Design the hub that joins a track sprocket to its drive shaft on a small crawler; 600 are needed a year. All distances run outward from the shaft's shoulder, which is 37 mm across. The shaft is 30 mm in diameter and ends at 45 mm, with an M10 thread for a 40 mm end washer. Its 8 x 7 x 40 key lies between 2 and 42 mm and stands 3 mm proud. The sprocket is 16 mm thick with its inner face at 19 mm, a 50.4 mm bore, and four 11 mm holes on a 74 mm circle. A fixed bearing housing, 76 mm across, ends 2 mm behind the shoulder. The track's guide horns sweep down to a radius of 61 mm. Peak torque is 225 N m in both directions, with 5.2 kN of radial pull, in mud.

Torque comes in through the key and leaves through four bolts, so the hub is a keyed barrel with a flange. I turn it from C45, broach the keyway, and drill and tap the flange.

At 225 N m the key presses with 15 kN on 3 x 32 mm, which is 156 MPa and acceptable for C45. The barrel is 46 mm long: it covers the whole key and stands 1 mm past the shaft, so the end washer clamps the hub and not the shaft. Its 50 mm outside centres the sprocket and leaves 6.7 mm of wall over the keyway.

The flange is 100 mm across, 11 mm inside the guide horns' path. It is 12 mm thick, which gives the M10 threads 1.2 diameters. Each bolt carries 225 / 0.037 / 4 = 1.5 kN. The flange's back starts 7 mm from the shoulder, clear of the housing.

The model, in OpenSCAD:

```openscad
// Sprocket hub.

$fn = 96;

KEY_W = 8;
KEY_WAY = 3.3;
KEY_PLAY = 0.04;
LEAD = 0.6;  // chamfer of the bore's ends, the flange's edges and the barrel's outer end
TRACK_X = 375;
SPROCKET_T = 16;
B6206 = [30, 40, 62, 16];
HULL_X = 280;
HUB_AT = 68;
HUB_L = 46;
HUB_D = 50;
HUB_FLANGE = 100;
HUB_FLANGE_T = 12;
HUB_PCD = 74;
HUB_SEAT = TRACK_X - SPROCKET_T / 2 - HULL_X - HUB_AT;

r = HUB_D / 2;
bore = B6206[0] / 2;
back = HUB_SEAT - HUB_FLANGE_T;
eps = 0.01;

module circle_of(pcd, count, start = 0) {
    for (k = [0 : count - 1])
        rotate([0, 0, start + 360 * k / count])
            translate([pcd / 2, 0, 0])
                children();
}

// The half section (radius, z) of the hub.
module section() {
    polygon([
        [bore + LEAD, 0],
        [r, 0],
        [r, back],
        [HUB_FLANGE / 2 - LEAD, back],
        [HUB_FLANGE / 2, back + LEAD],
        [HUB_FLANGE / 2, HUB_SEAT - LEAD],
        [HUB_FLANGE / 2 - LEAD, HUB_SEAT],
        [r, HUB_SEAT],
        [r, HUB_L - LEAD],
        [r - LEAD, HUB_L],
        [bore + LEAD, HUB_L],
        [bore, HUB_L - LEAD],
        [bore, LEAD]
    ]);
}

module keyway() {
    width = KEY_W + KEY_PLAY;
    translate([-width / 2, 0, -eps])
        cube([width, bore + KEY_WAY, HUB_L + 2 * eps]);
}

difference() {
    rotate_extrude() section();
    keyway();
    circle_of(HUB_PCD, 4, 45)
        translate([0, 0, back - 1])
            cylinder(r = 5, h = HUB_FLANGE_T + 2);
}
```
